Design the sprocket that drives the rubber track of a slope mower.

- Track: 60 mm pitch. Each link has a window 18 mm wide, 30 mm long and 12 mm deep from the inner face, closed on the outside by 2.5 mm of rubber. The cords lie 8 mm outside the track's inner face. Two rows of guide lugs, 24 mm high, leave 20 mm between them.
- Datum: the track's middle plane.
- Gearbox shaft: 25 mm, from a shoulder 40 mm inboard of the datum to its end 10 mm outboard. It has a DIN 6885 key, 8 × 7 × 45 mm, and an M10 thread in its end for a bolt with a 38 mm washer.
- Speed: 127 rpm must give about 5 km/h.
- Torque: 113 N m steady, 180 N m peak, both ways.
- Grit and wet grass get into the drive.

Yearly need: 600.

At 127 rpm, 5 km/h is 656 mm a turn, so eleven teeth at 60 mm pitch fit. The cords then run at a radius of 105 mm, which puts the root circle at 97 mm.

Teeth, thin web and long boss in one piece suit an investment casting in steel. Only the bore, end faces and keyway are cut afterwards, and zinc keeps rust off.

The rim is 16 mm wide: 1 mm of play on each side in the track's windows and 2 mm to the guide lugs. The teeth are 11.5 mm high, which leaves 0.5 mm to the windows' floors, and taper to 10 mm with rounded tips, so they enter 30 mm windows easily. Inside the rim the web thins to 8 mm, and four windows take out more weight.

The boss, 52 mm across, runs from the shaft's shoulder to 1 mm past its end, so the washer clamps it. At 180 N m the key presses with 14.4 kN on 37 × 3 mm, or 130 MPa.

The model, in CadQuery:

```python
"""Sprocket."""

import cadquery as cq

LEAD_IN = 0.5
TEETH = 11
ROOT_R = 97
TIP_R = 108.5
SPROCKET_W = 16
SPROCKET_WEB = 8
SPROCKET_RIM_R = 80
BOSS_D, BOSS_IN, BOSS_OUT = 52, 40, 11
SHAFT_D = 25
KEY_W = 8
KEYWAY = 3.3


def keyway(bore=SHAFT_D, w=KEY_W, deep=KEYWAY):
    """A DIN 6885 keyway through a hub of the part that is open, toward +x."""
    return cq.Workplane("XY").box(bore / 2 + deep, w, 400, centered=(False, True, True))


def sprocket_casting(stock=0):
    tooth = (
        cq.Workplane("XY")
        .polyline([(ROOT_R - 3, -14), (TIP_R, -5), (TIP_R, 5), (ROOT_R - 3, 14)])
        .close()
        .extrude(SPROCKET_W / 2, both=True)
        .edges("|Z and >X")
        .fillet(3)
    )
    window = (
        cq.Workplane("XY")
        .polyline([(35, -9), (62, -27), (71, 0), (62, 27), (35, 9)])
        .close()
        .extrude(SPROCKET_W, both=True)
        .edges("|Z and <X")
        .fillet(8)
        .edges("|Z and >X")
        .fillet(40)
        .edges("|Z and (>Y or <Y)")
        .fillet(10)
    )
    recess = (
        cq.Workplane("XZ")
        .polyline([
            (0, SPROCKET_WEB / 2),
            (SPROCKET_RIM_R - 4, SPROCKET_WEB / 2),
            (SPROCKET_RIM_R + 1, SPROCKET_W / 2 + 1),
            (0, SPROCKET_W / 2 + 1),
        ])
        .close()
        .revolve(360, (0, 0, 0), (0, 1, 0))
        .faces("<Z")
        .edges()
        .fillet(4)
    )
    boss = (
        cq.Workplane("XY", origin=(0, 0, -BOSS_IN - stock))
        .circle(BOSS_D / 2)
        .extrude(BOSS_IN + BOSS_OUT + 2 * stock)
    )

    body = cq.Workplane("XY").circle(ROOT_R).extrude(SPROCKET_W / 2, both=True)
    for i in range(TEETH):
        body = body.union(tooth.rotate((0, 0, 0), (0, 0, 1), i * 360 / TEETH))
    for i in range(4):
        body = body.cut(window.rotate((0, 0, 0), (0, 0, 1), 45 + i * 90))
    return (
        body.cut(recess)
        .cut(recess.mirror("XY"))
        .union(boss)
        .edges("%CIRCLE")
        .filter(lambda e: abs(e.radius() - BOSS_D / 2) < 0.01 and abs(e.Center().z) < SPROCKET_W / 2)
        .fillet(3)
    )


bore = cq.Workplane("XY").circle(SHAFT_D / 2).extrude(200, both=True)

result = (
    sprocket_casting()
    .cut(bore)
    .faces("<Z or >Z")
    .edges("%CIRCLE")
    .edges(cq.selectors.RadiusNthSelector(0))
    .chamfer(LEAD_IN)
    .cut(keyway())
)
```
